Please design the hinged cover for an open-topped steel switch case, used indoors and dry. The case is 320 mm long (x from the handle end), 218 wide (y from the middle), and its rim is at z = 163.

Two hinge pins, 4 mm by 45 long, lie along y at x = 325.5, z = 146, centred on y = ±70. The case's own leaf takes the middle 14.2 mm of each pin. The cover must swing at least 100 degrees.

A 3 mm steel latch rises through the cover at x = 1.8 to 4.8. At cover level it moves between y = 20 and 46, and its nose hooks 4 mm beyond y = 46, with its underside at z = 164.9. An insulating sheet goes inside, on 4 mm rivets at (34.5, −89) and (115, 78). Fingers must not reach in round the rim. We need 4,000 a year, without a large press tool.

A flat sheet with four folded lips closes the rim and needs no special tool but a small curling die for the hinges. I use 1.5 mm DC01, laser cut and bent, because it also curls tightly enough for the hinges.

The top covers 335 x 226 mm. The lips are 15 mm deep over the outside, so they overlap the rim by 13.5 mm, with 2.5 mm of air at each long side. Each lip runs on past its bend to close the corner to a 0.3 mm gap.

The hinge knuckles are curled from the end lip itself: two of 15 mm on each pin, either side of the leaf, with 0.4 mm between. Their 4 mm bore is crimped on the pin, so the pin turns in the leaf. The lip's outer face is at x = 329, level with the outside of the curl.

The latch passes a 6 x 32 mm slot from y = 14 to 46, whose end is the edge that its nose holds. Two 4.2 mm holes take the rivets.

The model, in build123d:

```python
"""Cover. Here z = 0 is the case's rim, which is z = 163 on the case; x and y are the case's own."""

from build123d import *

SHEET = 1.5
LENGTH = 320
WIDTH = 218
DEPTH = 163
LIP = 15
LIP_SIDE = 4
LIP_END = 6
HINGE_Y = 70
HINGE_Z = 146
HINGE_OUT = 5.5
HINGE_LENGTH = 45
HINGE_PIN = 4
HINGE_X = LENGTH + HINGE_OUT
COVER_END = HINGE_X + HINGE_PIN / 2 + SHEET
COVER_RIVETS = [(34.5, -89), (115, 78)]
RIVET_HOLE = 4.2
LATCH_SLOT = (14, 46)
LOW = (Align.CENTER, Align.CENTER, Align.MIN)
X, Y, Z = Vector(1, 0, 0), Vector(0, 1, 0), Vector(0, 0, 1)


def plate(points, t, plane=Plane.XY):
    """A flat of thickness t; a third number rounds that corner."""
    with BuildPart() as flat:
        with BuildSketch(plane) as outline:
            Polygon(*[p[:2] for p in points], align=None)
            for x, y, r in (p for p in points if len(p) == 3):
                fillet(outline.vertices().sort_by_distance((x, y))[0], r)
        extrude(amount=t, dir=plane.z_dir)
    return flat.part


def oblong(x0, x1, y0, y1, r=0):
    return [(*p, r) if r else p for p in ((x0, y0), (x1, y0), (x1, y1), (x0, y1))]


def flange(corner, out, up, width, t, shape):
    """A square bend of inside radius t and its leg; shape is a height, or an outline from the outside corner."""
    along, half = up.cross(out), width / 2
    outline = shape if isinstance(shape, list) else [(half, shape, t), (-half, shape, t)]
    with BuildPart() as bent:
        with BuildSketch(Plane(Vector(corner) + (up - out) * 2 * t, out, along)):
            Circle(2 * t)
            Circle(t, mode=Mode.SUBTRACT)
            Rectangle(2 * t, 2 * t, align=Align.MIN, mode=Mode.INTERSECT)
        extrude(amount=half, both=True)
        add(plate([(-half, 2 * t), (half, 2 * t), *outline], t, Plane(corner, along, out).offset(-t)))
    return bent.part


def holes(points, d, depth, plane=Plane.XY):
    with BuildPart() as cores:
        with Locations(plane), Locations(*points):
            Cylinder(d / 2, depth, align=LOW)
    return cores.part


def cut(tool):
    add(tool, mode=Mode.SUBTRACT)


def knuckle(bore, length, tab):
    """Curled about the x axis from a tab that rises on its -y side."""
    with BuildPart() as curl:
        add(plate(oblong(-length / 2, length / 2, 0, tab), SHEET, Plane.XZ.offset(bore / 2)))
        with BuildSketch(), Locations((0, -(bore + SHEET) / 2)):
            Rectangle(length, SHEET)
        revolve(axis=Axis.X, revolution_arc=285)
    return curl.part


ACROSS = Rot(Z=90)

half, middle, bend = WIDTH / 2 + LIP_SIDE, (COVER_END - LIP_END) / 2, 2 * SHEET
reach = (COVER_END + LIP_END) / 2
eye = knuckle(HINGE_PIN, HINGE_LENGTH / 3, DEPTH + SHEET - LIP - HINGE_Z)  # crimped shut on the solid pin

def lip(outer, short):  # runs on past its bend to close the corner
    edge = [(outer - bend, bend + 1), (outer - short, bend + 1), (outer - short, LIP)]
    return edge + [(-u, v) for u, v in reversed(edge)]

with BuildPart() as cover:
    add(plate(oblong(bend - LIP_END, COVER_END - bend, bend - half, half - bend), SHEET))
    for side in (-1, 1):
        add(flange((middle, side * half, SHEET), Y * side, -Z, 2 * (reach - bend), SHEET, lip(reach, 0.3)))
        add(flange((middle + side * reach, 0, SHEET), X * side, -Z, 2 * (half - bend), SHEET, lip(half, SHEET + 0.3)))
    with Locations(*[Pos(HINGE_X, side * HINGE_Y + end * HINGE_LENGTH / 3, HINGE_Z - DEPTH) * ACROSS for side in (-1, 1) for end in (-1, 1)]):
        add(eye)
    cut(plate(oblong(0, 6, *LATCH_SLOT, 0.8), SHEET))
    cut(holes(COVER_RIVETS, RIVET_HOLE, SHEET))

result = cover.part
```
